A push key on the upper edge of a remote passes a finger's press to a switch inside. Depths are from the case's outer face at the key.
- Opening: 11.2 mm wide and 4.2 mm high, in a wall whose inner face lies at 1.6 mm.
- Switch: its button, 3 mm wide and 1.4 mm high, has its face at 3 mm, in the middle of the opening's width and 0.4 mm above the middle of its height. Travel 0.25 mm at 1.6 N.
- The circuit board's edge lies at 3.45 mm, from 1.3 to 2.5 mm below the middle of the opening's height.
- The key goes in from inside, must not fall out, and must not hold the switch down when the case is squeezed.
- A finger finds it without looking.
- 200,000 a year are needed.

With 0.25 mm of travel, the gaps matter more than the strength. The key is a 10.8 x 3.8 mm block with 0.2 mm of play all round, standing 2.2 mm out of the case so that a finger feels it. Its outer edges are chamfered by 0.6 mm.

A flange 1 mm thick and 12.8 x 5 mm in size stays behind the wall. Its back touches the switch at 3 mm. Its front stops about 0.4 mm short of the wall, so a squeezed case doesn't press the switch. Pressed fully and squarely, a flange with a flat back would clear the board by 0.2 mm. Pressed near one end, it wouldn't: the key tips until its other end meets the wall, and the pressed end must then go in 0.65 mm to work the switch, with only 0.45 mm to the board. Pressed near its lower edge, below the switch's button, the key tips too, and the flange's lower edge must go in 0.76 mm. Once it struck the board, a press at the edge of the finger face would take about 4.8 N at an end and 2.8 N at the bottom instead of 1.6 N.

So the flange's back is cut 0.5 mm deep along its whole length, from 0.8 mm below the middle of its height down. Only this strip faces the board, and it has 0.95 mm of room. The upper edge has the same cut, so the key goes in either way up. The button then bears only on the web between the two pockets described below, and a pressed end must go in 0.7 mm. That leaves 0.25 mm to the board at an end and 0.19 mm at the lower edge. The cuts run into the pockets, because a strip left between them would be too thin to mould. The flange's long edges are 0.5 mm thick there, which is enough for lips that stand out only 0.6 mm from the block.

I mould it in ABS. Two pockets from behind thin the block, so that the finger face hardly sinks over them. The web left between them lies in the middle, where the switch's button pushes. It is 2.4 mm thick, twice the face's 1.2 mm, so a slight sink can show there. The mould parts on the flange and needs no slide.

CAD program (OpenSCAD, mm):

```openscad
// Shoulder key. z = 0 on the case's outer face, +z outward. Pressed along -z; its flange lies behind the case's wall.

$fn = 96;
eps = 0.01;

DRAFT = 0.7;  // degrees, on the block and its pockets
SHOULDER_W = 10.8;
SHOULDER_H = 3.8;
SHOULDER_OUT = 2.2;
SHOULDER_BACK = -3.0;
CHAMFER = 0.6;

function lean(height, draft = DRAFT) = abs(height) * tan(draft);

// An upright block with that plan at the height tip, which widens by its draft down to the height root.
module rib(x0, x1, y0, y1, tip, root, draft = DRAFT) {
    w = abs(x1 - x0);
    h = abs(y1 - y0);
    grow = lean(tip - root, draft);
    translate([(x0 + x1) / 2, (y0 + y1) / 2, root])
        linear_extrude(height = tip - root, scale = [w / (w + 2 * grow), h / (h + 2 * grow)])
            square([w + 2 * grow, h + 2 * grow], center = true);
}

module block() {
    x = SHOULDER_W / 2 - 0.05;
    y = SHOULDER_H / 2 - 0.05;
    top_x = x - CHAMFER;
    top_y = y - CHAMFER;
    side_x = x + lean(CHAMFER);
    side_y = y + lean(CHAMFER);
    hull() {
        rib(-top_x, top_x, -top_y, top_y, SHOULDER_OUT, SHOULDER_OUT - CHAMFER, draft = 45);
        rib(-side_x, side_x, -side_y, side_y, SHOULDER_OUT - CHAMFER, SHOULDER_BACK + 1 - eps);
    }
}

difference() {
    union() {
        block();
        rib(-SHOULDER_W / 2 - 1, SHOULDER_W / 2 + 1, -SHOULDER_H / 2 - 0.6, SHOULDER_H / 2 + 0.6,
            SHOULDER_BACK + 1, SHOULDER_BACK, draft = 0);
    }
    for (hand = [1, -1]) {
        rib(hand * 1.2, hand * (SHOULDER_W / 2 - 1.2), -0.8, 0.8, SHOULDER_OUT - 1.2, SHOULDER_BACK - eps);
        // Room for the circuit board's edge when the key tips; on both long edges, so that the key goes in either way up
        rib(-SHOULDER_W / 2 - 1.5, SHOULDER_W / 2 + 1.5, hand * 0.8, hand * (SHOULDER_H / 2 + 1),
            SHOULDER_BACK + 0.5, SHOULDER_BACK - eps);
    }
}
```
